- Needed: 200 a year, for a driverless carrier. The beam joins its two rear castors and lets them follow dips in the floor.
- Datum: middle of the pivot pin, which is 12 mm thick, lies lengthwise and is 36 mm above the ground.
- Pin blocks: inner faces 107 mm apart. Two flanged bushes, 14 mm outside and 12 long with 1 mm flanges, run on the pin.
- Castor axes: 183 mm to each side, 8 mm toward the tail. Each castor's seat has a vertical face 60 mm wide toward the pin, 106 mm from it.
- Swing: 1.5° each way.
- Load: up to 2.0 kN upward at each castor in hard braking, at up to 203 mm from the pin because the wheels trail.
- Room: the battery's underside is 14 mm above the pin's axis, out to 100 mm each side. Keep 20 mm off the ground.

Height is scarce: 14 mm above the pin and 16 below. A flat cross of 20 mm S355 fits, with its top 4 mm under the battery. At full swing the beam rises 2.6 mm at the battery's edge, so 1.4 remains.

The beam is 48 mm wide and 212 long, and its ends butt against the castor seats for welding. Where the 10 mm corner radii end, 25 mm from the pin, bending is 2.0 kN × 178 mm = 356 N m on 3,200 mm³, or 111 MPa. The section to watch is the one through the bore, where only the steel above and below it carries 2.0 kN × 203 mm = 406 N m. Counting just the beam's 48 mm of the hub's length, that is 2,100 mm³ and 193 MPa, on the safe side and well under the 345 MPa at which 20 mm S355 yields.

The hub is 104 mm long, which with two bush flanges leaves 0.5 mm of float at each end. A long hub keeps the bushes far apart, so they resist tilting. Its 14 mm bore leaves 3 mm of steel above and below.

Laser cutting gives the outline. The hub's ends are then faced and the bore reamed right through, so both bushes line up.

CAD program (OpenSCAD, mm):

```openscad
// Rear rocker.

$fn = 96;

LEAD_IN = 0.5;
REAR_Y = 246;
CASTOR_X = 300;
CASTOR_PLATE = [88, 88, 9];
ROCKER_W = 48;
ROCKER_T = 20;
ROCKER_R = 10;
ROCKER_X = 292;
ROCKER_HUB_L = 104;
ROCKER_HUB_W = 30;
ROCKER_BUSH = 14;
CASTOR_SEAT_R = 33;
CASTOR_SEAT_REACH = CASTOR_PLATE[1] / 2 + CASTOR_SEAT_R;
BRACKET_W = 126;
REAR_CASTOR_Y = REAR_Y - BRACKET_W / 2;
eps = 0.01;

// A bore up from z = 0, with a lead-in at each mouth.
module bore(d, length) {
    r = d / 2;
    rotate_extrude()
        polygon([
            [0, -eps],
            [r + LEAD_IN, -eps],
            [r + LEAD_IN, 0],
            [r, LEAD_IN],
            [r, length - LEAD_IN],
            [r + LEAD_IN, length],
            [r + LEAD_IN, length + eps],
            [0, length + eps]
        ]);
}

module cross() {
    // Fillet the four inner corners
    offset(r = -ROCKER_R) offset(delta = ROCKER_R) {
        square([ROCKER_HUB_L, ROCKER_HUB_W], center = true);
        translate([ROCKER_X - CASTOR_X, 0])
            square([ROCKER_W, 2 * (REAR_CASTOR_Y - CASTOR_SEAT_REACH)], center = true);
    }
}

module beam() {
    difference() {
        linear_extrude(ROCKER_T, center = true)
            cross();
        translate([-ROCKER_HUB_L / 2, 0, 0])
            rotate([0, 90, 0])
                bore(ROCKER_BUSH, ROCKER_HUB_L);
    }
}

beam();
```
